- Turns a manipulator's column through a bronze wheel, and must hold it when the motor is off.
- Wheel: module 2, 60 teeth, right-hand, 14 mm wide; its axis is 72 mm from the worm's.
- Datum: the point of the worm's axis nearest the wheel's axis.
- Bearings: two angular-contact, 8 x 22 x 7, with their inward faces at −36 and +36 mm. Their pedestals take thrust outward only.
- Coupling on the plus side: an 8 mm D bore with a 1 mm flat, open from +46.5 to +56.5 mm.
- Duty: 100 rpm, short moves. The wheel slips on its hub at 60 N m, which is the most the worm sees.
- Greased, indoors. Five a year.

Holding without power asks for a shallow lead. The centre distance leaves a pitch diameter of 2 × 72 − 120 = 24 mm, and one start of module 2 on it climbs at 4.8°.

At 60 N m the wheel pushes along the worm with 60 / 0.06 = 1,000 N. The 11 mm necks end in shoulders at ±36 mm, which pass this to one bearing or the other. The separating force and the off-centre thrust bend the shaft too; where a neck meets the thread that makes about 60 MPa, which C45 takes easily.

The thread is 32 mm long, since the usual length for this wheel is 2 × 2 × √61 = 31 mm. Journals are 8 mm. The plus end runs on to 56.2 mm, 0.3 short of the coupling's floor, with a flat over its last 10 mm. Blank and thread are both cut on the lathe, and a centre hole supports the far end.

CAD program (build123d, mm):

```python
"""Column worm."""

import math
from functools import cache
from build123d import *

BEARING_608 = (8, 22, 7)
SHAFT_FLAT = {5: 0.6, 6: 0.5, 8: 1}  # how deep the flat of a D shaft is
SLIP = 0.04
EASE = 0.4
CENTRE_D = 2.5
SLEW_MODULE = 2
SLEW_WORM_D = 24
SLEW_JOURNAL = 36
SLEW_MOTOR_X = 78
COUPLING_L = 22
COUPLING_GRIP = 10
COUPLING_GAP = 9.5
FLIP = Rot(180, 0, 0)
UP = (Align.CENTER, Align.CENTER, Align.MIN)
DOWN = (Align.CENTER, Align.CENTER, Align.MAX)


def level(z, up=1):
    """The face at height z that looks up or down; x stays x."""
    return Pos(0, 0, z) if up > 0 else Pos(0, 0, z) * FLIP


def stepped(start, steps, ease, way):
    """Corners (radius, z) of a row of (diameter, end) steps, with the edges that stand out chamfered; way: 1 outside, -1 in a bore."""
    points, ends = [], [start, *(z for _, z in steps)]
    for k, (d, _) in enumerate(steps):
        for other, z, into in ((k - 1, ends[k], 1), (k + 1, ends[k + 1], -1)):
            rise = way * (d - steps[other][0]) / 2 if 0 <= other < len(steps) else 9
            c = min(ease, rise) if d and rise > 0.2 else 0
            points += [(d / 2 - way * c, z), (d / 2, z + into * c)][::into] if c else [(d / 2, z)]
    return [p for p, q in zip(points, [None, *points]) if q is None or math.dist(p, q) > 1e-6]


def half_section(start, outside, inside=0, ease=EASE):
    """Half the section of a turned piece, for revolving about z. outside, inside: (diameter, end) steps from start upward, or one bore."""
    inside = inside if isinstance(inside, list) else [(inside, outside[-1][1])]
    corners = stepped(start, outside, ease, 1) + stepped(start, inside, ease, -1)[::-1]
    return Face(Wire.make_polygon([(r, 0, z) for r, z in corners]))


def centre_hole(face):
    with Locations(face):
        Cone(0, CENTRE_D / 2, CENTRE_D / 2 * math.sqrt(3), align=DOWN, mode=Mode.SUBTRACT)


def flat(d, z0, z1, play=0.0):
    """The flat of a D shaft, on +x."""
    with Locations((d - SHAFT_FLAT[d] - play, 0, z0)):
        Box(d, d, z1 - z0, align=UP, mode=Mode.SUBTRACT)


def worm_thread(module, d, half):
    """Cuts a single right-hand thread between -half and half; its groove passes +x at z = 0."""
    lead, flank = math.pi * module, math.tan(math.radians(20))
    corners = [(d / 2 + rise, 0, way * (lead / 4 + 0.04 + rise * flank)) for rise, way in ((-1.25 * module, -1), (1.2 * module, -1), (1.2 * module, 1), (-1.25 * module, 1))]
    turn = Solid.sweep(Face(Wire.make_polygon(corners)), Wire([Edge.make_helix(lead, lead, d / 2)]), is_frenet=True)
    count = math.ceil(half / lead + 0.5)
    for k in range(-count, count):
        add(Pos(0, 0, k * lead) * turn, mode=Mode.SUBTRACT)


WORM_END = COUPLING_GAP + COUPLING_L - COUPLING_GRIP + 0.3  # from the motor's face to the end of the shaft that it drives


def worm_section(module, d, half, low, high, end):
    """Journals for two bearings, under low and over high."""
    journal, neck = BEARING_608[0], 11
    return low - BEARING_608[2], [(journal, low), (neck, -half), (d + 2 * module, half), (neck, high), (journal, end)]


def worm(module, d, half, low, high, end):
    with BuildPart() as shaft:
        revolve(half_section(*worm_section(module, d, half, low, high, end)), Axis.Z)
        worm_thread(module, d, half)
        flat(BEARING_608[0], end - COUPLING_GRIP, end, SLIP)
        centre_hole(level(low - BEARING_608[2], -1))
    return shaft.part


COLUMN_WORM = (SLEW_MODULE, SLEW_WORM_D, 16, -SLEW_JOURNAL, SLEW_JOURNAL, SLEW_MOTOR_X - WORM_END)


@cache
def make_column_worm():
    return worm(*COLUMN_WORM)


result = make_column_worm()
```
